- The part is the visible half of a puzzle's edge piece: two outer faces and the ridge between them, held in the hand.
- Datum: the puzzle's middle. Both faces lie 20.8 mm from it and meet at 70.5 degrees. Each is a triangle of 34 mm a side before any rounding.
- A triangular sticker goes on each face, 2.8 mm from the sharp ridge line and 2.1 mm from the other two borders. It must lie on flat surface only.
- The inner half is black ABS and is never taken off. Its socket opens 26 mm out, on the line from the datum to the middle of the ridge. It is 6.13 mm across there and 6.0 mm at 20 mm.
- The joint between the halves should not show, and the surface should be glossy without sink marks.
- We need 1,800,000 a year.

What shows here is gloss, so the ridge and faces come from a polished injection mould in black ABS, which also cements to the inner half.

The stickers limit the rounding. At 70.5 degrees a radius takes 1.41 times its size off the flat. The ridge gets 1.5 mm, which uses 2.1 of the 2.8 mm. The borders get 0.8 mm, which uses 1.1 of the 2.1 mm.

The walls behind the faces are 1.5 mm thick. A spigot, 5.9 mm across at its end, goes 6 mm into the socket and widens with it, so the cement has 0.05 mm on each side all along. A solid spigot would be a thick lump behind the ridge and draw a sink mark, so it has a 4.7 mm bore. Under a glossy surface the spigot's wall should be 60% at most of the 1.5 mm ridge that it meets. A 3.8 mm bore would leave 1.3 mm there, or 89%. The 4.7 mm bore leaves 0.6 mm at the spigot's end and 0.88 mm at the ridge, or 59%.

The edge of the cap follows a zigzag along the rounded borders. There the seam falls into the grooves between neighbouring pieces.

CAD program (CadQuery, mm):

```python
"""Edge cap."""

from math import sqrt
import cadquery as cq

CELL = 34  # side of one of the nine triangles of a face
CUT = CELL / sqrt(24)  # from the puzzle's middle to the plane on which a layer turns
FACE = 3 * CUT
RIDGE_R = 1.5
BORDER_R = 0.8
WALL = 1.5
DRAFT = 0.6
LEAD_IN = 0.3
SPIGOT_D, CEMENT = 6, 0.1  # CEMENT: play on the diameter
POST_TOP, POST_SPIGOT_L, SPIGOT_BORE = 26, 6, 4.7  # inside an edge


def above(height):
    return cq.Workplane("XY", origin=(0, 0, height)).box(2 * CELL, 2 * CELL, CELL, centered=(True, True, False))


def edge_cell(inset=0):
    # A tetrahedron: a trough along Y under a roof along X
    bottom, top = (CUT + inset) * sqrt(3), (FACE - inset) * sqrt(3)
    rise = CELL * sqrt(2)
    trough = (
        cq.Workplane("XZ")
        .polyline([(0, bottom), (CELL, bottom + rise), (-CELL, bottom + rise)])
        .close()
        .extrude(CELL, both=True)
    )
    roof = (
        cq.Workplane("YZ")
        .polyline([(0, top), (-CELL, top - rise), (CELL, top - rise)])
        .close()
        .extrude(CELL, both=True)
    )
    return trough.intersect(roof)


def mitre(middle, way):
    return (
        cq.Workplane(cq.Plane(origin=(0, 0, middle), xDir=(1, 0, 0), normal=(0, -sqrt(2), way)))
        .polyline([(0, 0), (CELL * sqrt(3), CELL), (-CELL * sqrt(3), CELL)])
        .close()
        .extrude(CELL, both=True)
    )


def edge_cap_side():
    # All above the zigzag seam of cap and body: a mitre in the grooves between the pieces
    low, high = (CUT + BORDER_R) * sqrt(3), (FACE - RIDGE_R) * sqrt(3) + RIDGE_R - BORDER_R
    middle = 2 * CUT * sqrt(3)
    return mitre(middle, 1).union(mitre(middle, -1)).intersect(above(low)).union(above(high))


def edge_blank():
    blank = edge_cell().edges(">Z").fillet(RIDGE_R)
    return blank.faces("<X or >X").edges().fillet(BORDER_R)


bore = (
    cq.Workplane(cq.Plane(origin=(0, 0, POST_TOP - POST_SPIGOT_L), xDir=(0, 1, 0), normal=(0, 0, 1)))
    .circle(SPIGOT_BORE / 2)
    .extrude(CELL / 2, taper=DRAFT)
)
spigot = (
    cq.Workplane("XY", origin=(0, 0, POST_TOP - POST_SPIGOT_L))
    .circle((SPIGOT_D - CEMENT) / 2)
    .extrude(CELL / 2, taper=-DRAFT)
    .faces("<Z")
    .edges()
    .chamfer(LEAD_IN)
    .cut(bore)
    .intersect(edge_cell(WALL))
)
cap = edge_blank().cut(edge_cell(WALL)).intersect(edge_cap_side()).union(spigot)

result = cap
```
